In a small doll's desk the drawers are narrower than the case, and something has to keep them straight behind the front stiles. From the centre plane, the case wall is at 55 mm, the stile's inner edge at 52.5 mm and the drawer's side at 52.2 mm. From the front plane, the stile ends at 4 mm and the back panel begins at 48.5 mm. The part sits on the drawer's floor, under at least 15 mm of headroom, and goes in before the back panel. A drawer pushed off centre presses sideways on it with up to 2.5 N. Each desk needs eight, so 2,400 a year.

A strip of spruce, 2.5 mm square and 43.9 mm long, fills the corner between wall and floor and brings the running face flush with the stile. Being square, it can't be glued in the wrong way up.

It is glued on two faces of about 110 mm² each, so 2.5 N means about 0.02 MPa in the glue. The grain runs lengthwise, which gives a smooth running face and a length that doesn't change with damp.

The space between stile and back panel is 44.5 mm. The strip is 0.6 mm shorter, so a piece sawn slightly long doesn't hold the back panel off its seat. It is sawn from strip against a stop and waxed where the drawer rubs.

CAD program (CadQuery, mm):

```python
"""Drawer guide. Its origin is in the middle of its lower front edge,
53.75 mm from the desk's centre plane and 4 mm behind the front plane."""

import cadquery as cq

DEPTH = 50
STILE_W = 5.5
STILE_T = 4
SIDE_T = 3
BACK_T = 1.5
SAW_PLAY = 0.6  # room round a sawn piece that goes in between others
INNER_D = DEPTH - BACK_T
GUIDE_W = STILE_W - SIDE_T
width = GUIDE_W
depth = INNER_D - STILE_T - SAW_PLAY
height = GUIDE_W

result = cq.Workplane("XY").box(width, depth, height, centered=(True, False, False))
```
